We need the shaft that joins gear and propeller in a toy quadcopter's rotor drive, 400,000 a year. Heights are from the floor of the gear's blind seat. That seat has a 1.25 mm bore, 5.8 mm deep. Two oiled bronze bushes with 1.53 mm bores lie at 6.0 to 8.0 and 19.9 to 21.9 mm, with a loose sleeve of 1.6 mm bore between them. The propeller's nylon adapter has a 1.45 mm bore from 22.1 mm up to its floor at 28.0 mm. Both seats are press fits and must carry 5 mN m. The adapter goes on first; the shaft is then passed down through both bushes, and the gear is pressed on from below. It runs at up to 6,200 rpm. In a crash, allow 10 N sideways, 12.3 mm above the upper bush.

Bending in a crash settles the material. The moment at the upper bush is 10 x 12.3 = 123 N mm, and a 1.5 mm round has a section modulus of 0.33 mm³, so the stress is about 370 MPa. Soft stainless 420 would be near its yield. Hardened to 48 HRC it has plenty in hand, and it also wears better in the bushes. Torque gives only about 12 MPa, even at the thin end.

The shaft is 28 mm long, so it meets the floors of both seats, and the rotor keeps 0.2 mm of float at each bush. The lowest 6 mm is stepped down to 1.3 mm. That end is knurled for the gear, and the step lets the knurl pass the bushes without scratching them. Both ends have 0.3 mm chamfers to start the press fits.

At this volume the blank is headed from wire, the knurls are rolled, and the running length is ground after hardening.

CAD program (CadQuery, mm):

```python
"""Rotor shaft. Hardened, ground where it runs, and knurled at both ends. The gear's end is stepped down, so that its knurl passes the bushes."""

import cadquery as cq

LEAD_IN = 0.3
GEAR_HUB_H = 5.8
SHAFT_D = 1.5
SHAFT_L = 28
END_FLOAT = 0.2
SPIGOT_D, SPIGOT_L = 1.3, GEAR_HUB_H + END_FLOAT

result = (
    cq.Workplane("XY")
    .circle(SPIGOT_D / 2)
    .extrude(SPIGOT_L)
    .faces(">Z")
    .workplane()
    .circle(SHAFT_D / 2)
    .extrude(SHAFT_L - SPIGOT_L)
    .faces("<Z or >Z")
    .edges()
    .chamfer(LEAD_IN)
)
```
